- Holds the motor of a robot joint and centres the reducer on it. 3,000 a year.
- Datum: the seat face in the arm's casting; +z runs into the casting.
- Casting: bore 84, eight M5 threads on a 100 circle, the first at 22.5°, and a 4 mm dowel at 45° standing 4 out of the face.
- Reducer on the −z side: ring of 111 diameter, with a recess of 69, 2.3 deep, and the same M5 pattern. Two M3 screws at 0° and 180° hold it until the joint is mounted. An O-ring in the ring's face, 74 × 1.5, seals against this part.
- Inside: stator of 69.94 diameter, 20 long with 4 mm windings at each end; ball bearing and shaft seal, both 30 × 37 × 4; a wave spring, 1 high when fitted.
- A cover with the shaft's rear bearing screws onto the rear: spigot of 69.97, 1.5 long, in the bore that holds the stator, and four M2.5 screws on a 76 circle, the first at 45°.
- Joint torque peaks at 229 N m.
- Grease on one side, and no coolant may pass the seat.

Bearing, stator and reducer must share one axis, so all their seats are turned in a single piece of 6061, which also leads the stator's heat into the casting.

The joint's torque doesn't bend this part. Its flange, 111 across and 5 thick, is clamped between reducer and casting by the M5 screws. Five millimetres also swallows the dowel, which stands out 4.

In front, a 68.97 spigot, 2 long, centres the reducer. The 37 bore holds the seal, then a 1 mm rib, then spring and bearing, so grease stays on the reducer's side. Behind that the bore opens to 70, where the stator is bonded against a shoulder.

The pilot enters the casting with 0.1 of play. Its groove leaves 1.2 mm for a 1.5 O-ring, a squeeze of a fifth. The wall round the stator is 6 thick, just enough for four M2.5 threads in the rear face.

CAD program (CadQuery, mm):

```python
"""Motor housing 25."""

import math
import cadquery as cq

SLIP = 0.03
PILOT_PLAY = 0.1
PITCH = {2.5: 0.45, 3: 0.5, 4: 0.7, 5: 0.8, 6: 1, 8: 1.25, 10: 1.5}
TAP_DRILL = {2.5: 2.05, 3: 2.5, 4: 3.3, 5: 4.2, 6: 5, 8: 6.8, 10: 8.5}
CLEAR = {2.5: 2.9, 3: 3.4, 4: 4.5, 5: 5.5, 6: 6.6, 8: 9}
DOWEL_SLIP = 4.1
FLANGE, THIN, SMALL = 5, 4, 2.5  # THIN: width of shaft bearings and seal
SPRING = 1
GROOVE, GROOVE_DEPTH = (3, 5), 1.2  # the O-ring on the housing's pilot, squeezed by a fifth

flange, pitch = 111, 64
mount_circle, mount_n, mount_m = 100, 8, 5
housing_diameter, stator, stack, turns = 82, 70, 20, 4
shaft = 30

stator_z = -FLANGE + 2 * THIN + SPRING
stack_z = stator_z + turns
rear_z = stack_z + stack + turns + 2.5
bearing, pilot, spigot = shaft + 7, housing_diameter + 2, pitch + 5


def broken(points):
    """An outline with its chamfers: a point (u, v, c) loses c along both of its edges."""
    out = []
    for k, p in enumerate(points):
        if len(p) == 2:
            out.append(p)
            continue
        for q in (points[k - 1], points[(k + 1) % len(points)]):
            share = p[2] / math.dist(p[:2], q[:2])
            out.append((p[0] + (q[0] - p[0]) * share, p[1] + (q[1] - p[1]) * share))
    return out


def turned(points):
    """A half section (radius, z), revolved."""
    return cq.Workplane("XZ").polyline(broken(points)).close().revolve(360, (0, 0, 0), (0, 1, 0))


def band(bore, outside, z0, z1):
    return [(bore / 2, z0), (outside / 2, z0), (outside / 2, z1), (bore / 2, z1)]


def housing_profile():
    front, bearing_r, stator_r = -FLANGE - 2, bearing / 2, stator / 2
    spigot_r, pilot_r = (spigot - SLIP) / 2, (pilot - PILOT_PLAY) / 2
    return [
        (bearing_r, front, 0.4), (spigot_r, front, 0.4), (spigot_r, -FLANGE),
        (flange / 2, -FLANGE, 0.4), (flange / 2, 0, 0.4), (pilot_r, 0), (pilot_r, 7),
        (housing_diameter / 2, 9), (housing_diameter / 2, rear_z, 0.3),
        (stator_r, rear_z, 0.3), (stator_r, stack_z), (stator_r - 1, stack_z),
        (stator_r - 1, stator_z - 1), (bearing_r, stator_z - 1, 0.4),
        (bearing_r, front + THIN + 1), (bearing_r - 1.5, front + THIN + 1),
        (bearing_r - 1.5, front + THIN), (bearing_r, front + THIN),
    ]


housing = turned(housing_profile()).cut(turned(band(pilot - 2 * GROOVE_DEPTH, pilot, *GROOVE)))

# Flange: screws, case screws and dowel
housing = (
    housing.copyWorkplane(cq.Workplane("XY"))
    .polarArray(mount_circle / 2, 180 / mount_n, 360, mount_n)
    .hole(CLEAR[mount_m], FLANGE)
    .copyWorkplane(cq.Workplane("XY"))
    .polarArray(mount_circle / 2, 0, 360, 2)
    .hole(3, FLANGE)
    .copyWorkplane(cq.Workplane("XY"))
    .polarArray(mount_circle / 2, 360 / mount_n, 360, 1)
    .hole(DOWEL_SLIP, FLANGE)
)

# Tapped holes for the shield, drilled two pitches deeper
housing = (
    housing.copyWorkplane(cq.Workplane("XY", origin=(0, 0, rear_z)))
    .polarArray((housing_diameter + stator) / 4, 45, 360, 4)
    .cboreHole(TAP_DRILL[SMALL], SMALL, 6, 6 + 2 * PITCH[SMALL])
)

result = housing
```
